Each of the three resin poles of a 24 kV outdoor breaker needs a conductor, cast in, from the interrupter's flexible link to the disconnector. It lies level; y runs outward from the pole's vertical axis.

- Carry 630 A, 20 kA for 4 s and a 50 kA peak.
- Link: 58 mm wide, 6 mm thick. Two M8 screws at y = 38, 22 mm apart, press it from below against a level face 9 mm under the conductor's axis, with 12 kN each.
- Disconnector lug: an upright 10 mm plate on the conductor's centre plane, starting at y = 268, with 9 mm holes at y = 278 and 297.
- Moving parts reach out to y = 20.
- From y = 126 to 266 the resin is 60 mm across; at least 15 mm of it must surround the conductor. Beyond it, a silicone collar of 27.3 mm bore stretches on.
- It must not slide in the resin.
- 1800 a year.

The conductor must pass a narrow resin spigot and still offer a good bolted joint at each end. A 28 mm copper bar has 616 mm², so 630 A give 1.0 A/mm², and 16 mm of resin remain round it.

Cut 9 mm below its axis, a plain bar would show a face only 21 mm wide, too narrow for screws 22 mm apart. The inner end is therefore upset cold to 48 mm over a length of 20 mm, which widens the face to 44 mm. A brazed-on head would soften the hard-drawn copper round the M8 threads, which are 20 mm deep.

The outer end is slotted 10 mm wide, so the lug takes current on both sides from cheeks 5.5 mm thick. Beside the first 9 mm hole the cheeks keep 140 mm²: 630 / 140 = 4.5 A/mm², over a short length only.

A groove 1.5 mm deep keys the bar lengthwise in the resin. The bar is silver plated for its joints.

The model, in CadQuery:

```python
"""Lower terminal. Hard drawn, and never brazed: its threads and the fork's cheeks keep their strength.

The bar's axis lies at z = 529, its height over the breaker's feet.
"""

import cadquery as cq

SIDES = (-1, 1)
CLEAR = {3: 3.4, 4: 4.5, 5: 5.5, 6: 6.6, 8: 9, 10: 11, 12: 13}
EDGE = 0.5
LINE_Z = 529
SPIGOT_END = 266
BAR_D, BAR_START, BAR_END, BAR_FLAT, BAR_SCREW_Y, BAR_THREAD = 28, 28, 306, 9, 38, 20
BAR_HEAD, BAR_FLAT_END, BAR_SCREWS = (48, 20), 50, [(s * 11, BAR_SCREW_Y) for s in SIDES]  # the upset head gives the foil link 675 mm2 of joint face, its holes and cut corners taken off
FORK_START, FORK_FLAT, FORK_BOLTS = SPIGOT_END + 2, 10.5, [(y, LINE_Z) for y in (278, 297)]  # the bar's outer end is slotted for the hinge lug
BAR_KEY = (90, 102, 1.5)  # the groove that keys the bar in the resin: from, to, depth
TONGUE_T = 10


def level(z):
    return cq.Workplane("XY", origin=(0, 0, z))


def along_line(points):
    """Half the section of something round about the lower terminal, from points (radius, y)."""
    return level(LINE_Z).polyline(points).close()


def lower_terminal_blank():
    r, (start, end, depth), head, neck = BAR_D / 2, BAR_KEY, BAR_HEAD[0] / 2, BAR_START + BAR_HEAD[1]
    bar = along_line([
        (0, BAR_START), (head - 1, BAR_START), (head, BAR_START + 1),
        (head, neck - 1), (head - 1, neck), (r, neck),
        (r, start), (r - depth, start + 2), (r - depth, end - 2), (r, end),
        (r, FORK_START), (r - EDGE, FORK_START + 1),
        (r - EDGE, BAR_END - 1), (r - EDGE - 1, BAR_END), (0, BAR_END),
    ]).revolve(360, (0, 0, 0), (0, 1, 0))
    flat = level(LINE_Z - BAR_FLAT).rect(BAR_HEAD[0], 2 * BAR_FLAT_END).extrude(-BAR_D)
    return bar.cut(flat)


middle, length = (FORK_START + BAR_END) / 2, BAR_END - FORK_START
screws = level(LINE_Z - BAR_FLAT).pushPoints(BAR_SCREWS).circle(8 / 2).extrude(BAR_THREAD)
slots = (
    level(LINE_Z)
    .pushPoints([(x, middle) for x in (0, *[s * (FORK_FLAT + TONGUE_T / 2) for s in SIDES])])
    .rect(TONGUE_T, length)
    .extrude(BAR_D, both=True)
)
bolts = cq.Workplane("YZ").pushPoints(FORK_BOLTS).circle(CLEAR[8] / 2).extrude(BAR_D, both=True)

result = lower_terminal_blank().cut(screws).cut(slots).cut(bolts)
```
